A camera pod swings on two trunnions, and this is the last gear of the train that turns it. Take the shoulder on the driven trunnion as datum, plus outward.

Beyond the shoulder the trunnion is 9.98 mm thick and 10 mm long. It has a flat, 4.5 mm from its axis, from 4 to 10 mm. The mating idler has 53 teeth of module 0.8 and 20° pressure angle. Its 4 mm face starts at the shoulder, and its axis is 35.6 mm away. A cover encloses the gears: 16.3 mm of radius up to 6.1 mm out, then an 11 mm radius up to 10.6 mm.

The gear turns the pod by 0.5 N·m, 0.8 N·m at peak, slowly and with frequent reversals. It must come off for service. The room is sealed and greased. 150 a year.

The centre distance gives the teeth: 2 × 35.6 / 0.8 − 53 = 36. Their outside diameter is 30.4 mm, 1.1 mm clear of the cover.

At the peak the tooth force is 0.8 / 0.0144 = 56 N. On a 4 mm face of module 0.8 that makes about 46 N/mm² at the tooth root, so brass is strong enough. C360 turns and hobs cleanly and needs no coating in a greased room.

A hub 18 mm across continues outward to 10 mm, inside the cover's narrower pocket. It gives the 10 mm bore its full length on the trunnion, so the gear runs true. It also takes an M3 set screw 7 mm out, in the middle of the flat. The flat carries the reversals without slipping, and one loosened screw frees the gear. The blank is turned first, and the teeth are hobbed on it.

CAD program (FreeCAD, mm):

```python
"""Swing gear."""

import math

import FreeCAD as App
import Part
from FreeCAD import Vector

X = Vector(1, 0, 0)
Z = Vector(0, 0, 1)


def polar(r, angle):
    return Vector(r * math.cos(math.radians(angle)), r * math.sin(math.radians(angle)), 0)


SWING_M = 0.8
SWING_TEETH = (18, 53, 36)


def flank(module, teeth, r, backlash):
    """Half the angle that an involute tooth of 20 degrees spans at a radius."""
    base = module * teeth / 2 * math.cos(math.radians(20))
    involute = lambda a: math.tan(a) - a
    return math.degrees((math.pi / 2 - backlash / module) / teeth
                        + involute(math.radians(20)) - involute(math.acos(min(base / r, 1))))


def gear_outline(module, teeth):
    pitch = module * teeth / 2
    root, tip = pitch - 1.25 * module, pitch + module
    low = max(root + 0.1 * module, pitch * math.cos(math.radians(20)))
    radii, edges = (low, (low + tip) / 2, tip), []
    for k in range(teeth):
        middle = k * 360 / teeth
        rising, falling = ([polar(r, middle + s * flank(module, teeth, r, 0.1 * module)) for r in radii] for s in (-1, 1))
        foot = flank(module, teeth, low, 0.1 * module)
        before, after, following = (polar(root, middle + a) for a in (-foot, foot, 360 / teeth - foot))
        edges += [Part.LineSegment(before, rising[0]).toShape(), Part.Arc(*rising).toShape(),
                  Part.LineSegment(rising[2], falling[2]).toShape(), Part.Arc(*falling[::-1]).toShape(),
                  Part.LineSegment(falling[0], after).toShape(), Part.LineSegment(after, following).toShape()]
    return Part.Face(Part.Wire(edges))


# module, teeth, face width, bore, hub diameter, hub's ends from the gear's inner face
module, teeth, face, hole, hub, (start, end) = SWING_M, SWING_TEETH[2], 4, 10, 18, (0, 10)
SET_SCREW = (3, 7)  # size, station

wheel = gear_outline(module, teeth).extrude(Z * face)
wheel = wheel.fuse(Part.makeCylinder(hub / 2, end - start, Vector(0, 0, start))).removeSplitter()
wheel = wheel.cut(Part.makeCylinder(hole / 2, end - start, Vector(0, 0, start)))
wheel = wheel.cut(Part.makeCylinder(SET_SCREW[0] / 2, hub / 2, Vector(0, 0, SET_SCREW[1]), X))

result = wheel.removeSplitter()
Part.show(result)
```
